Three of these posts hang under a picking robot's 20 mm base plate, each in an M10 through thread, and their lower ends take a dial gauge's holder by an M8 thread when the arms are checked. One post also stores a setting pin between uses: beyond its 15 mm grip the pin has 12 mm of M8 thread and then a ground 5 mm nose that ends 38 mm from the grip, and that nose must touch nothing. The load is only the gauge and a fitter's spanner, the hall is dry, and 300 posts are needed a year.

Loads are small and every feature is round, so the post is turned from 15 mm 6061-T6 bar, with both ends machined and only the spanner flats milled.

Its M10 stud is 14 mm long and stays inside the 20 mm plate. A relief 3 mm long at its root lets the shoulder seat fully. The body is 50 mm long. From its foot an M8 thread runs 15 mm deep, and the 6.8 mm drilled hole goes on to 42 mm. The stored pin reaches 38 mm, so its tip has 4 mm to spare and its 5 mm nose 0.9 mm all round.

Flats 13 mm across lie near the top. The wall between them and the hole is still 3.1 mm. All three posts are alike, so any of them can hold the pin.

The part in build123d (millimetres):

```python
"""Zeroing post. Its shoulder is z = 0, and its stud points up."""

import math
from build123d import *

SIDES = (1, -1)                             # the two spanner flats: toward +y, toward -y
PITCH = {4: 0.7, 5: 0.8, 6: 1, 8: 1.25, 10: 1.5, 12: 1.75}
TAP_DRILL = {4: 3.3, 5: 4.2, 6: 5, 8: 6.8, 10: 8.5, 12: 10.2}
LEAD_IN = 0.4                               # at the mouth of the M8 thread
POST_D, POST_L, POST_M, POST_STUD = 15, 50, 10, 14
POST_RELIEF_D, POST_RELIEF_L = 7.8, 3
POST_FLATS, POST_FLATS_AT, POST_FLATS_L = 13, 14, 10
POST_TAP, POST_TAP_L, POST_HOLE_L = 8, 15, 42


def section(*points):
    """Half the section of a round piece about z, from (diameter, z) corners."""
    with BuildSketch(Plane.XZ) as sketch:
        with BuildLine():
            Polyline(*[(d / 2, z) for d, z in points], close=True)
        make_face()
    return sketch.sketch


def blind(d, depth, core, more, lead=0):
    """The room of a tapped or reamed hole that goes down from z = 0, with the drilled hole beyond it."""
    mouth = [(d + 2 * lead, 0), (d, -lead)] if lead else [(d, 0)]
    with BuildPart(mode=Mode.PRIVATE) as room:
        revolve(section((0, 0), *mouth, (d, -depth), (core, -depth), (core, -depth - more), (0, -depth - more - core / 2 * math.tan(math.radians(20)))), Axis.Z)
    return room.part


start = PITCH[POST_M] * 0.7
with BuildPart() as post:
    revolve(section((0, POST_STUD), (POST_M - 2 * start, POST_STUD), (POST_M, POST_STUD - start), (POST_M, POST_RELIEF_L), (POST_RELIEF_D, POST_RELIEF_L),
                    (POST_RELIEF_D, 0), (POST_D, 0), (POST_D, 1 - POST_L), (POST_D - 2, -POST_L), (0, -POST_L)), Axis.Z)
    with Locations(Location((0, 0, -POST_L), (180, 0, 0))):
        add(blind(POST_TAP, POST_TAP_L, TAP_DRILL[POST_TAP], POST_HOLE_L - POST_TAP_L, LEAD_IN), mode=Mode.SUBTRACT)
    with Locations(*[(0, s * (POST_FLATS + POST_D) / 2, -POST_FLATS_AT) for s in SIDES]):
        Box(POST_D, POST_D, POST_FLATS_L, mode=Mode.SUBTRACT)

result = post.part
```
